Each end of a roller brush turns in a sealed ball bearing, 15 × 32 × 9 mm, and this part holds that bearing on the brush arm. Four a robot, 800 a year.

The arm is a 2.3 mm sheet with a 28.2 mm hole and four 4.5 mm holes on a 42 mm circle. Take its inner face as datum. The bearing lies between 3 and 12 mm inboard of it. The brush's 40 mm end begins 22 mm inboard, and the 15 mm shaft runs out through the arm. At one end a circlip sits on the shaft just outside the bearing; it is 21.5 mm across and must be fitted from outside.

Chain pull puts up to 340 N across the bearing. Screws can be driven only from outside the arm, and water is everywhere.

The sheet arm is too thin to seat a bearing, so a turned ring does it. In 6061 it cuts fast and comes off the lathe with seat and pilot on one axis; anodising protects it.

The body is 52 mm across and 12 mm thick. Its seat is 9 mm deep, open toward the brush, and 0.02 mm under the bearing's size for a light press. On the arm's side a 28 mm pilot, 2.2 mm long, centres it in the hole and carries the 340 N by contact, so the screws only clamp. The pilot ends just short of the sheet's outer face.

Behind the bearing the bore is 24 mm. That leaves a 4 mm ledge for the outer ring and lets the circlip through from outside. The four M4 threads are cut in the housing itself. On the 42 mm circle they keep 3 mm of metal to the bearing seat.

CAD program (CadQuery, mm):

```python
"""Bearing housing. Its face toward the brush lies on z = 0 and z runs outward: the arm's inner face is at z = 12."""

import cadquery as cq

LEAD = 0.5  # lead-in chamfers
B6002 = (15, 32, 9, 20.4)
WHEEL_GRIP = 0.02  # press on the bearings' outer rings
HOUSING_D, HOUSING_L, HOUSING_PILOT, HOUSING_BORE, HOUSING_PCD = 52, 12, (28, 2.2), 24, 42

# Flange and pilot, chamfered at both ends
housing = (
    cq.Workplane("XY")
    .circle(HOUSING_D / 2)
    .extrude(HOUSING_L)
    .faces("<Z")
    .edges()
    .chamfer(LEAD)
    .faces(">Z")
    .workplane()
    .circle(HOUSING_PILOT[0] / 2)
    .extrude(HOUSING_PILOT[1])
    .faces(">Z")
    .edges()
    .chamfer(LEAD)
)

# Bearing seat with its lead-in, and the clearance behind it
housing = (
    housing.faces("<Z")
    .workplane(origin=(0, 0, 0))
    .cboreHole(HOUSING_BORE, B6002[1] - WHEEL_GRIP, B6002[2])
    .faces("<Z")
    .edges(cq.selectors.RadiusNthSelector(0))
    .chamfer(LEAD)
)

# Bolt circle
housing = (
    housing.faces("<Z")
    .workplane(origin=(0, 0, 0))
    .polarArray(HOUSING_PCD / 2, 45, 360, 4)
    .hole(4)
)

result = housing
```
